This is the sliding half of the bar that sets a squat rack's width. Datum: the middle of the right frame's brace; distances run left, towards the free end.

- Eight settings, with the frames' middles 675 to 1,095 mm apart in 60 mm steps.
- A sprung 10 mm pin stands above the bar, 560 mm from the left frame's middle. It enters 7 mm from the top.
- Round the pin, a 16 mm nose clamps the top face with 1.2 kN.
- The outer tube's mouth is 623 mm from the left frame's middle. Overlap: at least 150 mm. The free end may reach 660 mm from the datum.
- A sleeve in the mouth passes 71 × 30.8 mm over the paint.
- A plastic slider plugs into the free end, held by an ST2.9 countersunk screw above and below, 10 mm in. Its groove for the tube's weld bead is at the rear.
- At the datum the front side is welded to a bracket, through a packer.
- Bending from a sideways push: 169 Nm.
- 10,000 a year, for damp garages.

Stock 70 × 30 tube passes the sleeve with its coat on. It is cut with its weld seam in the rear narrow side, where the slider has room for the bead. The wall is 3 mm because of the clamp: treating the 64 mm wide top as a strip with fixed ends, 1.2 kN gives about 100 MPa, against 225 MPa with a 2 mm wall. S355 covers the higher stress right under the nose.

The bar reaches 643 mm left of the datum, which gives 171 mm of overlap at the widest setting. Its front side also runs 35 mm past the datum to back the bracket, and the bar is mitred there by 20 degrees.

Eight 11 mm holes, 60 mm apart, go through the top wall only, the first 108 mm from the free end. They give the pin 1 mm of play, which the clamp takes out, and a small countersink leads it in. At a hole, 169 Nm gives about 36 MPa. The countersunk screw holes keep the heads out of the sleeve's way. All holes are drilled in one jig.

The model, in FreeCAD:

```python
"""Inner crossbar. x runs right from the free end, so the brief's datum is at x = 643; the front is at -y."""

import math

import FreeCAD as App
import Part
from FreeCAD import Vector

FRAME_W = 80
SPAN = 1095
INNER_W = 70
INNER_H = 30
INNER_L = 680
INNER_WALL, INNER_R = 3, 5  # in S355 both tubes bear the clamp: 1200 N from 4 Nm on the knob
BAR_END, BAR_MITRE = 37, 20  # each tube passes the middle of its brace, and is mitred there
KNOB_X, INDEX_D, INDEX_SINK, INDEX_PITCH, INDEX_COUNT = 560, 11, 12, 60, 8
SCREW_X = 10
SCREW_HOLE = 3.2
SCREW_SINK = 6.3
INDEX_X = [KNOB_X - (SPAN + BAR_END - INNER_L) + k * INDEX_PITCH for k in range(INDEX_COUNT)]


def rounded_bar(w, h, radius):
    box = Part.makeBox(INNER_L, w, h, Vector(0, -w / 2, -h / 2))
    return box.makeFillet(radius, [e for e in box.Edges if abs(e.Length - INNER_L) < 1e-6])


def countersunk_hole(x, side, hole_d, sink_d):
    top = Vector(x, 0, side * INNER_H / 2)
    down = Vector(0, 0, -side)
    hole = Part.makeCylinder(hole_d / 2, 2 * INNER_WALL, top, down)
    sink = Part.makeCone(sink_d / 2, hole_d / 2, (sink_d - hole_d) / 2, top, down)
    return hole.fuse(sink)


bar = rounded_bar(INNER_W, INNER_H, INNER_R).cut(
    rounded_bar(INNER_W - 2 * INNER_WALL, INNER_H - 2 * INNER_WALL, INNER_R - INNER_WALL)
)

mitre_points = [
    Vector(INNER_L, -FRAME_W / 2, -INNER_H),
    Vector(INNER_L, FRAME_W / 2, -INNER_H),
    Vector(INNER_L - FRAME_W * math.tan(math.radians(BAR_MITRE)), FRAME_W / 2, -INNER_H),
]
mitre = Part.Face(Part.makePolygon(mitre_points + mitre_points[:1])).extrude(Vector(0, 0, 2 * INNER_H))
bar = bar.cut(mitre)

for x in INDEX_X:
    bar = bar.cut(countersunk_hole(x, 1, INDEX_D, INDEX_SINK))
for side in (1, -1):
    bar = bar.cut(countersunk_hole(SCREW_X, side, SCREW_HOLE, SCREW_SINK))

result = bar
Part.show(result)
```
